Pull for a shallow drawer in a wooden box; two are fitted side by side.

- It stands on the drawer front, a cedar board 18 mm high and 11 mm thick, midway up. The board's outer face is the datum.
- It must not reach past the board's upper or lower edge.
- Whatever fixes it may enter the board by 8 mm at most.
- The box goes into a cabinet, so the knob should stand out by no more than 15 mm.
- Pull: up to 20 N on one knob, by thumb and fingertip. The drawer is also hung by its knobs for a moment during assembly, at about 10 N.
- Indoor use, bare hands.
- 3,000 a year.

Fingertips need an edge to pull behind. I turn the knob from cedar with a 9 mm neck and a 14 mm head, so the head overhangs by 2.5 mm all round. A cove of 2.5 mm radius joins them, which leaves no sharp inner corner where the wood could split. The head stays 2 mm inside the board's edges, and the whole knob is 11 mm long.

Glue alone would leave the pull to one small face, so a 2.5 x 16 screw goes through the middle. The front is dished 2 mm deep, and the screw's head sits in a 5 mm countersink at the bottom, out of the fingers' way. With 9 mm of wood below the dish, 7 mm of screw enters the drawer front.

The grain runs along the axis. The head's rim is 3 mm thick, so that it doesn't chip on the lathe.

CAD program (CadQuery, mm):

```python
"""Knob."""

import cadquery as cq

KNOB_D = 14
KNOB_DISH_D, KNOB_DISH = 12, 2
KNOB_L, KNOB_HEAD, KNOB_NECK_D, KNOB_FLARE = 11, 3, 9, 2.5
DRAWER_SCREW = (2.5, 16)
CLEAR = 0.2

neck, head, screw = KNOB_NECK_D / 2, KNOB_D / 2, DRAWER_SCREW[0]
knob = (
    cq.Workplane("XZ")
    .lineTo(neck, 0)
    .lineTo(neck, KNOB_L - KNOB_HEAD - KNOB_FLARE)
    .tangentArcPoint((neck + KNOB_FLARE, KNOB_L - KNOB_HEAD), relative=False)
    .lineTo(head, KNOB_L)
    .lineTo(KNOB_DISH_D / 2, KNOB_L)
    .lineTo(screw, KNOB_L - KNOB_DISH)
    .lineTo(0, KNOB_L - KNOB_DISH)
    .close()
    .revolve(360, (0, 0, 0), (0, 1, 0))
    .copyWorkplane(cq.Workplane("XY", origin=(0, 0, KNOB_L - KNOB_DISH)))
    .cskHole(screw + CLEAR, 2 * screw, 90)
)

result = knob
```
